On the left side of a robot's gripper, a flat 4 x 1.3 mm bus lead comes in from behind and turns down into a channel, and this part shields it. The datum is a 5 mm post on the gripper's side face, 7.8 mm high with a 1.6 mm pilot hole: the face is 34 mm deep, centred on the post, the lead arrives about 19 mm behind the post, 12 mm above it and 3 mm off the face, and the channel lies 3.5 to 13.5 mm behind. In front a frame flares outward, 13.8 mm ahead of the post at the face and 17.2 mm ahead at 11.4 mm height. The lead moves as the wrist rolls, knocks are light, and 300 are needed each year.

One post means one screw, so something else has to stop the cover turning. I let its front edge follow the flaring frame with a 0.2 mm gap over the whole depth, and any twist brings the edge against the frame. A round 5.2 mm seat on the post does the locating.

The lead comes in high at the rear, where a plain sloping shell would pinch it. A conical hood, up to 17 mm long with an oblique mouth and narrowing from 7 to 3.5 mm radius, gives it a rounded way in and blends into the slope ahead. The channel needs no opening in the cover, since the lead leaves under the skirt.

The rest is a faceted shell with 1.6 mm walls, 11.4 mm high. It carries only light knocks, so it is a PLA print, made on its crest, with a brim because the crest is only 8 mm wide. The sloping sides need no supports, but the hood does: its underside then starts 3.7 mm above the bed and rises at only 12°. The M2 screw's head is sunk 2 mm.

The part in CadQuery (millimetres):

```python
"""Left gripper cover, where it sits on the gripper: x forward, y out to the left, z up.

The gripper's side face is at y = 20, and the post's axis at x = 85.5, z = 0.
"""

import math
import cadquery as cq

FAR = 120  # a cut that runs right through
M2_CLEAR = 2.4
M2_BORE = 4.4
ROOM = 0.2
POST_D = 5
POST_Y = 27.8
CREST_Y, CREST_Z, COVER_WALL, COVER_LIP = 31.4, 4, 1.6, 0.6
BOSS_D, BOSS_Y, COVER_SEAT = 7.4, 27, 29.4
GRIPPER_COVER_MOUTH, GRIPPER_POST = [(69.5, 17), (65, 8)], 85.5
HOOD_AT, HOOD_R, HOOD_L = (65, 21, 11), (7, 3.5), 17
BODY_Y = 20
BODY_Z = 17
FRAME_Y = 37.5
FRAME_PLAN = [(97.5, 14), (104.5, FRAME_Y)]


def both_sides(half):
    """An outline that is symmetric about its first axis."""
    return [*half, *((u, -v) for u, v in reversed(half))]


def side(outline, y0, y1):
    """An outline in x and z, extruded from y0 to y1."""
    return cq.Workplane("XZ", origin=(0, y1, 0)).polyline(outline).close().extrude(y1 - y0)


def plan(outline, z0, z1):
    """An outline in x and y, extruded from z0 to z1."""
    return cq.Workplane("XY", origin=(0, 0, z0)).polyline(outline).close().extrude(z1 - z0)


def across(outline, x0, x1):
    """An outline in y and z, extruded from x0 to x1."""
    return cq.Workplane("YZ", origin=(x0, 0, 0)).polyline(outline).close().extrude(x1 - x0)


def post_round(d, y0, y1):
    """A hole or boss on the post's axis."""
    return cq.Workplane("XZ", origin=(GRIPPER_POST, y1, 0)).circle(d / 2).extrude(y1 - y0)


def hood_cone(wall=0):
    r0, r1 = (r - wall for r in HOOD_R)
    return cq.Workplane(obj=cq.Solid.makeCone(r0, r1, HOOD_L, cq.Vector(*HOOD_AT), cq.Vector(1, 0, 0)))


def cover_section(skirt, depth, wall=0):
    """A cover's faceted section in y and z; with a wall, the room under it."""
    slope = (CREST_Y - skirt - COVER_LIP) / (depth - CREST_Z)
    if not wall:
        return both_sides([(skirt, depth), (skirt + COVER_LIP, depth), (CREST_Y, CREST_Z)])
    drop = wall * math.hypot(1, slope)
    return both_sides([(skirt, depth - (drop - COVER_LIP) / slope), (CREST_Y - wall, CREST_Z - (drop - wall) / slope)])


(x0, y0), (x1, y1) = FRAME_PLAN
cover = (
    across(cover_section(BODY_Y, BODY_Z), 0, FAR)
    # a hood over the lead's way in
    .union(hood_cone())
    .cut(hood_cone(COVER_WALL))
    .cut(across(cover_section(BODY_Y, BODY_Z, COVER_WALL), 0, FAR))
    .intersect(side(both_sides([(FAR, FAR), (GRIPPER_COVER_MOUTH[0][0], FAR), *GRIPPER_COVER_MOUTH]), BODY_Y, FAR))
    .cut(plan([(x0 - ROOM, y0), (x1 - ROOM, y1), (FAR, y1), (FAR, y0)], -FAR, FAR))
    # the boss locates the cover on its post
    .union(post_round(BOSS_D, BOSS_Y, CREST_Y - COVER_WALL / 2))
    .cut(post_round(POST_D + ROOM, BOSS_Y, POST_Y))
    .cut(post_round(M2_CLEAR, POST_Y, COVER_SEAT))
    .cut(post_round(M2_BORE, COVER_SEAT, CREST_Y))
)

result = cover
```
